A small swimming robot looks ahead with infrared lamps and receivers in its round nose. This piece closes the openings in front of them.
- It lies in a rebate round the nose, 1 mm deep under an outer radius of 20 mm. The nose's centre is at x = −2, with x running aft.
- The rebate runs from z = 22 to z = 40 and ends at x = 5 on both sides. A cover shuts down on it at z = 40.
- Behind it lie two receiver openings, 18 × 6 mm, and two lamp openings, 3.5 × 3 mm.
- It must pass infrared, look dark from outside, and stay flush with the nose.
- Fresh water to half a metre deep, about 5 kPa.
- Three a year.

Black acrylic that is clear to infrared does both optical jobs in one sheet. At 1 mm thick it fills the rebate and lies flush.

The shape bends in one direction only, so a flat strip is enough: laser-cut, then bent hot to a 19 mm inner radius. No mould is needed. Straight legs of 6.5 mm follow the half circle, which makes the strip about 74 mm long.

I make it 17.5 mm high and end it at x = 4.5. That leaves 0.5 mm to the cover above and at each end for the printed rebate's tolerance.

Strength doesn't govern. Over a receiver opening, 5 kPa on 108 mm² is about half a newton. The band has no holes, so the only joint to seal is the glue line round the openings.

The part in CadQuery (millimetres):

```python
"""Visor. Its foot is at z = 0 here, which is z = 22 on the robot; x is the robot's."""

import cadquery as cq

WIDTH = 40
HEAD_NOSE = -2
DECK = 40
VISOR_FOOT, VISOR_END, VISOR_T = 22, 5, 1
PRINT_PLAY = 0.5  # wherever a face stays as printed


def visor_band(outer, inner, end=VISOR_END):
    """A strip round the head's nose, between two insets."""
    r_out = WIDTH / 2 - outer
    r_in = WIDTH / 2 - inner
    return (
        cq.Workplane("XY")
        .moveTo(end, r_out)
        .lineTo(HEAD_NOSE, r_out)
        .threePointArc((HEAD_NOSE - r_out, 0), (HEAD_NOSE, -r_out))
        .lineTo(end, -r_out)
        .lineTo(end, -r_in)
        .lineTo(HEAD_NOSE, -r_in)
        .threePointArc((HEAD_NOSE - r_in, 0), (HEAD_NOSE, r_in))
        .lineTo(end, r_in)
        .close()
    )


visor = visor_band(0, VISOR_T, VISOR_END - PRINT_PLAY).extrude(DECK - VISOR_FOOT - PRINT_PLAY)

result = visor
```
